- Turns a hobby servo's arm and its potentiometer. Peak 0.32 N m; travel 90° each way. 200,000 a year.
- Heights from the lower thrust face, mm.
- Driving pinion: 8 teeth, module 0.4, 22.5°, shift +0.1, 6.2 away, from -0.3 to 3.95. Ratio 2.875:1.
- Lower bearing: cup of 3.23 bore, about 5.1 outside, rising to 1.65. Side load 76 N with the rod 19.5 out.
- Upper bearing: 5.78 bore, closed all round from 5.05 to 6.75. Side load 55 N with the rod 19.5 out. An open thrust sleeve, 8 across, hangs below it to 4.15.
- Stops: the sleeve's ends, 70° either side of the pinion's direction, under a ceiling at 5.05. Free radius 4.8. Stop at 98° each way.
- Potentiometer shaft: 1.5 dia, flat leaving 1.1, up to 3.75. No lost motion.
- Arm: socket with 24 splines, 5.5 dia, from 7.25 to 10.75, held by a 2 mm screw reaching down to 5.85.

Everything that must turn together is on one piece: teeth, both bearing surfaces, stop lug, sensor drive and spline. It is injection moulded in PA6-GF30, because the teeth carry 320 / 4.6 = 70 N. They use 3.9 mm of the 4.25 mm that the pinion offers; the rest is clearance below.

The lower bearing lies inside the gear to save height. A groove 1.1 mm wide and 2 mm deep leaves a 3.2 mm hub that runs in the cup. Above the teeth, a 5.7 mm journal fills the upper bore.

The lug points away from the pinion at centre and is 24° wide. It meets the sleeve's ends after 180 - 12 - 70 = 98°.

A D pocket, 0.02 mm under the potentiometer's shaft size, grips it without play. From the other end comes a 1.75 mm pilot for the arm's screw, and 1 mm of solid material parts the two. The gate lies in a dimple under the rim, off the hub that takes the thrust.

The part in CadQuery (millimetres):

```python
"""Output gear."""

import math
import cadquery as cq

wall_draft = 0.5
slope = math.tan(math.radians(wall_draft))
thin_wall = 0.9  # of the case, over the stop lug
seam_break, lead_in = 0.1, 0.3
inner_r = 0.3
tower_z = 30
stages = [(0.2, 9, 48), (0.2, 12, 48), (0.4, 7, 23), (0.4, 8, 23)]
tooth_forms = [(20, 0.35, 0.95, 0.9, 0.05), (20, 0.3, 1, 0.9, 0.04), (22.5, 0.35, 0.9, 0.9, 0.03), (22.5, 0.1, 1, 0.75, 0.03)]
tip_plays = [0.4, 0.25, 0.25, 0.25]  # in modules; the first stage has the deep roots of fine-pitch gears (DIN 58400)
end_float = 0.05
wheel_gap = 0.4
gear_gap = 0.2
pad_h = 0.1
faces = [0.9, 1.8, 2, 3.9]
hood_z = 20.4
dish_depth = 1
second_z = hood_z + pad_h + end_float - dish_depth
third_z = second_z + faces[1] + wheel_gap
output_z = third_z + faces[2] + wheel_gap - end_float
pin_lead_in = 0.15
gate_well_d = 1.3
gate_well_depth = 0.3
output_gate = (3.15, 0)
journal_d = 5.7
thrust_d = 8
gear_hub_d = 3.2
groove_w, groove_depth = 1.1, 2
lug_r = 4.7
lug_half = 12
horn_pilot_d, horn_pilot_depth = 1.75, 5.8
ceiling_z = tower_z - thin_wall
spline_d, spline_z = 5.5, 34.8
spline_teeth = 24
spline_depth = 0.3
spline_l = 3.5
spline_lead_in = 0.4
horn_z = spline_z - spline_l
pot_shaft_d = 1.5
pot_shaft_flat = 1.1
pot_key_l = 3.7
key_grip = 0.02


def polar(r, angle):
    return r * math.cos(math.radians(angle)), r * math.sin(math.radians(angle))


def keyed(d, flat):
    """A circle with one flat."""
    x = flat - d / 2
    y = math.sqrt((d / 2) ** 2 - x**2)
    return cq.Workplane("XY").moveTo(x, -y).lineTo(x, y).threePointArc((-d / 2, 0), (x, -y)).close()


def sector(r0, r1, start, end):
    """Part of a ring between two angles."""
    middle = (start + end) / 2
    return (
        cq.Workplane("XY")
        .moveTo(*polar(r0, start))
        .lineTo(*polar(r1, start))
        .threePointArc(polar(r1, middle), polar(r1, end))
        .lineTo(*polar(r0, end))
        .threePointArc(polar(r0, middle), polar(r0, start))
        .close()
    )


def turned(profile):
    """A solid of revolution about Z through points (radius, z), closed along the axis."""
    points = [(0, profile[0][1]), *profile, (0, profile[-1][1])]
    return cq.Workplane("XZ").polyline(points).close().revolve(360, (0, 0), (0, 1))


def cored_hole(d, mouth, bottom, lead, lean=0):
    """A hole from z = mouth to z = bottom, with a lead-in; a deep one narrows by lean for each millimetre."""
    return turned([(d / 2 + lead, mouth), (d / 2, mouth + math.copysign(lead, bottom - mouth)), (d / 2 - lean * abs(bottom - mouth), bottom)])


def gate_well(gate, depth):
    """The dimple round a gear's gate, in its underside."""
    return turned([(gate_well_d / 2, 0), (gate_well_d / 2 - depth / 4, depth)]).translate((*polar(*gate), 0))


def teeth(module, count, pressure_angle, profile_shift, addendum, dedendum, backlash, phase):
    """An involute gear in plan, with round roots; phase is the first tooth's place, in pitches."""
    alpha, pitch_r = math.radians(pressure_angle), module * count / 2
    base_r = pitch_r * math.cos(alpha)
    root_r, tip_r = pitch_r + module * (profile_shift - dedendum), pitch_r + module * (profile_shift + addendum)
    foot_r = max(base_r, root_r + 0.3 * module)
    thickness = module * (math.pi / 2 + 2 * profile_shift * math.tan(alpha)) - backlash

    def half(r):
        roll = math.acos(base_r / r)
        return math.degrees(thickness / (2 * pitch_r) + math.tan(alpha) - alpha - math.tan(roll) + roll)

    middle_r, step = (foot_r + tip_r) / 2, 360 / count
    plan = cq.Workplane("XY").moveTo(*polar(foot_r, phase * step - half(foot_r)))
    for k in range(count):
        at = (k + phase) * step
        plan = (
            plan.threePointArc(polar(middle_r, at - half(middle_r)), polar(tip_r, at - half(tip_r)))
            .threePointArc(polar(tip_r, at), polar(tip_r, at + half(tip_r)))
            .threePointArc(polar(middle_r, at + half(middle_r)), polar(foot_r, at + half(foot_r)))
            .threePointArc(polar(root_r, at + step / 2), polar(foot_r, at + step - half(foot_r)))
        )
    return plan.close()


def wheel_teeth(stage):
    (module, _, count), (angle, shift, pinion_addendum, addendum, backlash) = stages[stage], tooth_forms[stage]
    return teeth(module, count, angle, -shift, addendum, pinion_addendum + tip_plays[stage], backlash, 0.5)


def serration(d):
    """The output spline in plan."""
    step = 360 / spline_teeth
    tooth = [(d / 2 - spline_depth, -0.4), (d / 2, -0.1), (d / 2, 0.1), (d / 2 - spline_depth, 0.4)]
    return cq.Workplane("XY").polyline([polar(r, (k + part) * step) for k in range(spline_teeth) for r, part in tooth]).close()


land, lug, journal, top = faces[3] + pad_h, ceiling_z - 2 * end_float - output_z, horn_z - gear_gap - output_z, spline_z - output_z
gear = wheel_teeth(3).extrude(faces[3])

# Stop lug, thrust land and journal
gear = gear.union(sector(spline_d / 2, lug_r, 180 - lug_half, 180 + lug_half).extrude(lug))
gear = gear.union(turned([(thrust_d / 2, 0), (thrust_d / 2, land), (journal_d / 2, land), (journal_d / 2, journal - pin_lead_in), (journal_d / 2 - pin_lead_in, journal)]))

# Spline with a lead-in
spline = serration(spline_d).extrude(top)
spline = spline.intersect(turned([(spline_d, 0), (spline_d, top - spline_d / 2 - spline_lead_in), (spline_d / 2 - spline_lead_in, top)]))
gear = gear.union(spline)

# Groove for the lower bearing's cup, round the hub that runs in it
hub_r = gear_hub_d / 2
groove = (
    cq.Sketch()
    .polygon([
        (hub_r - seam_break, 0),
        (hub_r + groove_w + seam_break, 0),
        (hub_r + groove_w, groove_depth),
        (hub_r, groove_depth),
        (hub_r, seam_break),
        (hub_r - seam_break, 0),
    ])
    .vertices(">Y")
    .fillet(inner_r)
)
gear = gear.cut(cq.Workplane("XZ").placeSketch(groove).revolve(360, (0, 0), (0, 1)))
gear = gear.cut(gate_well(output_gate, gate_well_depth))

# Pocket that grips the potentiometer's flat, pilot for the horn screw
gear = gear.cut(keyed(pot_shaft_d - key_grip, pot_shaft_flat - key_grip).extrude(pot_key_l + gear_gap))
gear = gear.cut(turned([(pot_shaft_d / 2 + pin_lead_in, 0), (pot_shaft_d / 2 - lead_in, pin_lead_in + lead_in)]))
gear = gear.cut(cored_hole(horn_pilot_d, top, top - horn_pilot_depth, lead_in, slope))

result = gear
```
